This bracket arm holds a checking station out from the side of a robot cell. It is level and bridges 166.5 mm between the cell's side wall and an upright post.

The wall is 4.5 mm of steel with a 9 mm hole on the arm's axis; a fitter can reach the back of it with a long key. The post is 40 × 40 mm aluminium profile with 8 mm slots, one of which faces the arm. Its slot lips are 4.3 mm thick, and a key passes through the post to a screw head in the slot.

The robot presses down on a gauge above the arm's axis, right at the post's near face, with up to 390 N. The air is dry, and the station should not need realigning. Quantity: 40 a year.

390 N at 166.5 mm makes 65 N m at the wall. A length of the post's own 40 × 40 slotted profile takes this easily, gives a square face to bear on, and adds no new stock size. It is 6063-T6, sawn square to 166.5 mm.

The profile's 6.8 mm core is the tapping size for M8, so both ends are threaded 20 mm deep without drilling. One M8 × 20 screw comes through the wall with 15.5 mm in the thread; the other holds the post by its slot lips with 15.7 mm.

At the wall the arm heels on its lower edge, 20 mm below the screw. The screw sees 65 / 0.02 = 3.2 kN, which a tightened M8 bears. A single screw resists twist only by friction. That is enough here because the load lies over the axis.

CAD program (build123d, mm):

```python
"""Station arm."""

from functools import cache
from typing import NamedTuple
from build123d import *

UP = (0, 0, 1)
DOWN = (0, 0, -1)
RIGHT = (1, 0, 0)
BACK = (0, 1, 0)
CUT = Mode.SUBTRACT
PITCH = {3: 0.5, 4: 0.7, 5: 0.8, 6: 1.0, 8: 1.25, 10: 1.5, 12: 1.75, 16: 2.0, 32: 1.5}  # ISO 261 coarse; M32 is the conduit thread of EN 60423
TAP_DRILL = {3: 2.5, 4: 3.3, 5: 4.2, 6: 5.0, 8: 6.8, 10: 8.5, 12: 10.2, 16: 14.0, 32: 30.5}
CLEAR = {3: 3.4, 4: 4.5, 5: 5.5, 6: 6.6, 8: 9.0, 10: 11.0}  # ISO 273 medium
CELL_W, FRAME_W, DEPTH, HEIGHT = 2440, 1625, 1200, 1900
DECK = 1140
SKIN_T = 1.5
PROFILE, SLOT, SLOT_LIP, SLOT_FLOOR, CORE_D = 40, 8.2, 4.3, 12.2, 6.8  # 40 x 40, slot 8
HALF = PROFILE / 2
SCREEN_POST_X, ROOF_BAR_X = 565, 810
BAY_RAIL_Z, SIDE_MID_Z, SIDE_LOW_Z, LEG_LOW = 860, 840, 200, 70
GUARD_GAP = 3
STATION_LOW = 915
STATION_REACH = 208
STATION_TOP = 1100


class Drilling(NamedTuple):
    """Like holes: their mouths, the way in, the drill, its full depth and the thread, if any."""
    mouths: list
    along: tuple
    d: float
    depth: float
    blind: bool = False
    tap: int = 0
    thread: float = 0
    sink: float = 0


def tapped(mouths, along, size, thread, blind=True):
    return Drilling(mouths, along, TAP_DRILL[size], thread + 3 * PITCH[size] * blind, blind, size, thread)


def clearance(mouths, along, size, depth, sunk=False):
    return Drilling(mouths, along, CLEAR[size], depth, sink=2.24 * size * sunk)  # ISO 10642 head


def facing(at, z, x=None):
    """The place whose Z axis points along z."""
    return Plane(tuple(at), x_dir=x, z_dir=z).location


def turned(profile, x=0, mode=Mode.ADD):
    """Revolves (diameter, z) points about the upright axis at x."""
    with BuildSketch(Plane.XZ) as section:
        Polygon(*[(x + d / 2, z) for d, z in profile], align=None)
    revolve(section.sketch, Axis((x, 0, 0), UP), mode=mode)


def drill(*drillings):
    for h in drillings:
        mouth = [(h.tap, 0), (h.tap, h.thread)] if h.tap else [(h.sink, 0), (h.d, (h.sink - h.d) / 2)] if h.sink else [(h.d, 0)]
        below = [] if h.thread == h.depth else [(h.d, h.thread)] * bool(h.tap) + [(h.d, h.depth)]
        with BuildPart() as tool:
            turned([(0, 0), *mouth, *below, (0, h.depth + 0.3 * h.d * h.blind)])
        with Locations(*[facing(p, h.along) for p in h.mouths]):
            add(tool.part, mode=CUT)


class Member(NamedTuple):
    """A sawn length along z, from 0."""
    length: float
    holes: tuple = ()
    mitres: tuple = (0, 0)
    closed: bool = False


SILL_SCREWS_X = (140, 700, 1100, 1500)


def key_holes(across, *heights):
    """For the key that tightens a joint screw whose head lies in the slot."""
    return Drilling([(-HALF * across[0], -HALF * across[1], z) for z in heights], across, 6, PROFILE)


def rail(length, *holes, closed=False):
    return Member(length, (tapped([(0, 0, 0)], UP, 8, 20), tapped([(0, 0, length)], DOWN, 8, 20), *holes), closed=closed)


GUARD_H, SILL_Z, HEAD_Z = HEIGHT - DECK, DECK + HALF, HEIGHT - HALF
LONG_SPAN, BAY_SPAN, SIDE_SPAN = FRAME_W - 2 * PROFILE, CELL_W - FRAME_W - 2 * PROFILE, DEPTH - 2 * PROFILE
WINDOW_H = GUARD_H - 2 * PROFILE
DOORS = {  # width, height
    "Rear": ((FRAME_W - PROFILE - SCREEN_POST_X - HALF) / 2 - GUARD_GAP - 3, WINDOW_H - 2 * GUARD_GAP),
    "Bay": (BAY_SPAN - 2 * GUARD_GAP - 1, WINDOW_H - 2 * GUARD_GAP),
    "Side": (SIDE_SPAN / 2 - GUARD_GAP - 3, HEAD_Z - SIDE_MID_Z - PROFILE - 2 * GUARD_GAP)}
SCREEN_KEY = key_holes(RIGHT, SCREEN_POST_X - PROFILE)
SILL_HOLES = (SCREEN_KEY, Drilling([(-HALF, 0, x - PROFILE) for x in SILL_SCREWS_X], RIGHT, 11.5, SLOT_LIP),
              clearance([(SLOT_FLOOR - HALF, 0, x - PROFILE) for x in SILL_SCREWS_X], RIGHT, 5, PROFILE - SLOT_FLOOR, True))  # the heads lie below the glazing
HEAD_HOLES = (SCREEN_KEY, key_holes(BACK, ROOF_BAR_X - PROFILE))
LEG_HOLES = (tapped([(0, 0, 0)], UP, 12, 40), key_holes(RIGHT, SILL_Z - LEG_LOW, HEAD_Z - LEG_LOW), key_holes(BACK, *(z - LEG_LOW for z in (SIDE_LOW_Z, SIDE_MID_Z, HEAD_Z))))
POST_ENDS = (HALF, GUARD_H - HALF)
PROFILES = {  # a closed profile has no slot in its own -y face
    "Corner post": Member(GUARD_H, (key_holes(RIGHT, *POST_ENDS), key_holes(BACK, *POST_ENDS)), closed=True),
    "Joint post": Member(GUARD_H, (key_holes(RIGHT, *POST_ENDS), key_holes(BACK, POST_ENDS[1]))),
    "Bay post": Member(HEIGHT - BAY_RAIL_Z + HALF, (key_holes(RIGHT, *(z - BAY_RAIL_Z + HALF for z in (BAY_RAIL_Z, SILL_Z, HEAD_Z))),)),
    "Front bay leg": Member(HEIGHT - LEG_LOW, (*LEG_HOLES, key_holes(RIGHT, BAY_RAIL_Z - LEG_LOW)), closed=True),
    "Rear bay leg": Member(HEIGHT - LEG_LOW, LEG_HOLES),
    "Front screen post": rail(WINDOW_H, closed=True),
    "Rear screen post": rail(WINDOW_H),
    "Front sill": rail(LONG_SPAN, *SILL_HOLES, closed=True),
    "Rear sill": rail(LONG_SPAN, *SILL_HOLES),
    "Front head rail": rail(LONG_SPAN, *HEAD_HOLES, closed=True),
    "Rear head rail": rail(LONG_SPAN, *HEAD_HOLES),
    "Bay rail": rail(BAY_SPAN, closed=True),
    "Side rail": rail(SIDE_SPAN),
    **{f"{name} door rail": rail(w - 2 * PROFILE) for name, (w, h) in DOORS.items()},
    **{f"{name} door stile": Member(DOORS[name][1], (key_holes(RIGHT, HALF, DOORS[name][1] - HALF),)) for name in ("Rear", "Side")},
    "Station arm": rail(STATION_REACH - PROFILE - SKIN_T),
    "Station post": Member(STATION_TOP - STATION_LOW + HALF, (key_holes(RIGHT, HALF), tapped([(0, 0, STATION_TOP - STATION_LOW + HALF)], DOWN, 8, 20)))}


@cache
def profile_section(closed):
    half = [(HALF, SLOT / 2), (HALF - SLOT_LIP, SLOT / 2), (HALF - SLOT_LIP, 10), (12.2, 10), (HALF - SLOT_FLOOR, 5.6)]
    with BuildSketch() as section:
        RectangleRounded(PROFILE, PROFILE, 2)
        Circle(CORE_D / 2, mode=CUT)
        with Locations(*[Rot(0, 0, a) for a in (0, 90, 180, 270)[:4 - closed]]):
            Polygon(*half, *[(x, -y) for x, y in half[::-1]], align=None, mode=CUT)
        with GridLocations(30, 30, 2, 2):
            Rectangle(5.5, 5.5, mode=CUT)
        if closed:
            Polygon((-10, 2.5 - HALF), (10, 2.5 - HALF), (10, -12.2), (5.6, SLOT_FLOOR - HALF), (-5.6, SLOT_FLOOR - HALF), (-10, -12.2), align=None, mode=CUT)
    return section.sketch


name = "Station arm"

m = PROFILES[name]
with BuildPart() as p:
    extrude(profile_section(m.closed), m.length, dir=UP)
    drill(*m.holes)

result = p.part
```
